Behind its shoulder a robot's upper arm carries motors and belts in a two-part housing; this is the front half, 50 a year. Measure back and forward from the shoulder axis, out from the arm's centre line, and up from the face of the column that the arm swings past.

The other half's rim ends 16 mm out; inside it spans 4.5 to 164 mm up and reaches 188 mm back. A supporting plate, 84 to 94 mm up, ends 99 mm out; the middle of that edge has three M3 threads, 20, 60 and 100 mm back. A 60 mm square motor stands 146 mm back and 67 mm out, from 15 to 125 mm up. Belt wheels reach 157 mm up; the largest, 93 mm in radius with its belt, stands on the axis. A 66 mm axle flange joins arm and column on the axis. Forward, the arm leaves with its own cover, 85 mm wide. The motor sheds about 25 W, and half of a fan's 18 m³/h must leave past it. Dust and splashes occur.

The half shell is deep, 91 mm, so I vacuum-form it from 5 mm ABS with 2.6° of draft and large corners that keep the sheet from thinning too far. The shell has about 2.4 times the area of its opening, which leaves some 2 mm of wall on average, as drawn; 2 mm sheet would end at 0.8 mm.

Its rim is stepped in by 2.4 mm and slips 6 mm into the other half, a lap that sheds splashes without a gasket. When the arm swings so far that this half lies on top, the lap opens upward, and splashes can run in, so the seam must be taped over once both halves are on. The side toward the column stays 4.9 mm off it. A notch open to the rim, 66 mm wide there and part of a 69 mm circle about the axis, clears the axle flange by 1.5 mm, so the cover comes off sideways. A second opening lets the arm out.

Air leaves by seven slots, 40 by 4 mm, in the face toward the column and right behind the motor, so it must pass the motor first. They add up to 11 cm²; 9 m³/h goes through at 2.3 m/s. They are open, so the housing is not splash-proof there. The outer wall rests on the plate's edge, and three M3 screws hold it.

The part in CadQuery (millimetres):

```python
"""Tail cover front. x runs forward from the shoulder axis, y out from the arm's centre line, and z up from 26 mm below the column's face."""

import math
import cadquery as cq

LINK = 375
CLEAR = {3: 3.4, 4: 4.5, 5: 5.5, 6: 6.6, 8: 9}
AXLE_FLANGE = 66
BEAM_W = 80
BEAM_IN = 78
BEAM_OUT = 110
TAIL_T = 10
TAIL_HALF = 99
TAIL_COVER_SCREWS = (-100, -60, -20)
WALL, DRAFT, LAP, LAP_STEP, GAP = 2, 2.6, 6, 2.4, 0.6
SLOPE = math.tan(math.radians(DRAFT))
TAIL_COVER_END, TAIL_COVER_Z, TAIL_COVER_CORNER, TAIL_SEAM, COVER_EDGE = -190, (28.5, 192), 14, 16, 10
SPOT_FACE, SPOT_FACE_DEEP = 7, 0.3  # seats of the tail cover's screws
VENT_L, VENT_W, VENT_PITCH, VENT_DEEP, OUTLET, OUTLETS = 40, 4, 8, 8, (-144, 66), 7  # middles and counts
ARM_COVER_Z = (98, 180)
ARM_HALF = BEAM_W / 2 + WALL + SLOPE * (BEAM_OUT - ARM_COVER_Z[0])
TAIL_WINDOW = (TAIL_HALF - 21, TAIL_HALF + 4)
NOTCH_DEEP = 12


def tail_outline(step, edge):
    half = TAIL_HALF + WALL
    top = lambda y: half - step - SLOPE * y
    end = lambda y: TAIL_COVER_END + step + SLOPE * (y - edge)
    return [(end(-60), -60), (top(-60), -60), (top(half), half), (end(half), half)]


def tail_shape(inset=0, past=0):
    edge = TAIL_SEAM - LAP
    low, high = TAIL_COVER_Z[0] + LAP_STEP + inset, TAIL_COVER_Z[1] - LAP_STEP - inset
    outline = cq.Workplane("XY").polyline(tail_outline(LAP_STEP, edge)).close()
    if inset:
        outline = outline.offset2D(-inset)
    shape = (
        outline.extrude(high + 20)
        .edges("|Z and >Y").edges(">X").fillet(TAIL_HALF + WALL - LAP_STEP - inset)
        .edges("|Z and >Y").edges("<X").fillet(TAIL_COVER_CORNER - inset)
    )
    sides = (
        cq.Workplane("YZ")
        .polyline([(edge + y, z + a * SLOPE * y) for y, z, a in ((-past, low, 1), (200, low, 1), (200, high, -1), (-past, high, -1))])
        .close()
        .extrude(2 * LINK, both=True)
    )
    return shape.intersect(sides).edges("not(|Z or <Y)").fillet(COVER_EDGE - inset)


def arm_window():
    """Where the upper arm leaves a pod: y across, and the link's z."""
    half, low, high = ARM_HALF + GAP, BEAM_IN - 1.5, ARM_COVER_Z[1] + GAP
    top = half - SLOPE * (high - ARM_COVER_Z[0])
    return (
        cq.Workplane("YZ", origin=(TAIL_WINDOW[0], 0, 0))
        .polyline([(-half, low), (half, low), (half, ARM_COVER_Z[0]), (top, high), (-top, high), (-half, ARM_COVER_Z[0])])
        .close()
        .extrude(TAIL_WINDOW[1] - TAIL_WINDOW[0])
        .edges("|X and <Z").fillet(4)
        .edges("|X and >Z").fillet(COVER_EDGE)
    )


def tail_notch():
    """A notch from the rim for a joint's hub."""
    r = AXLE_FLANGE / 2 + 1.5
    return cq.Workplane("XY", origin=(0, -r, TAIL_COVER_Z[0])).slot2D(4 * r, 2 * r, 90).extrude(NOTCH_DEEP)


def outlet():
    """In the wall that faces the column, behind a motor."""
    return (
        cq.Workplane("XY", origin=(*OUTLET, TAIL_COVER_Z[0] + LAP_STEP))
        .rarray(VENT_PITCH, 1, OUTLETS, 1)
        .slot2D(VENT_L, VENT_W, 90)
        .extrude(VENT_DEEP)
    )


cover = (
    tail_shape()
    .cut(tail_shape(WALL, 1))
    .cut(arm_window())
    .cut(tail_notch())
    .cut(outlet())
)

screws = cq.Workplane("ZX", origin=(0, TAIL_HALF + WALL, BEAM_OUT + TAIL_T / 2))
result = (
    cover.copyWorkplane(screws)
    .pushPoints([(0, x) for x in TAIL_COVER_SCREWS])
    .cboreHole(CLEAR[3], SPOT_FACE, SPOT_FACE_DEEP, WALL)
)
```
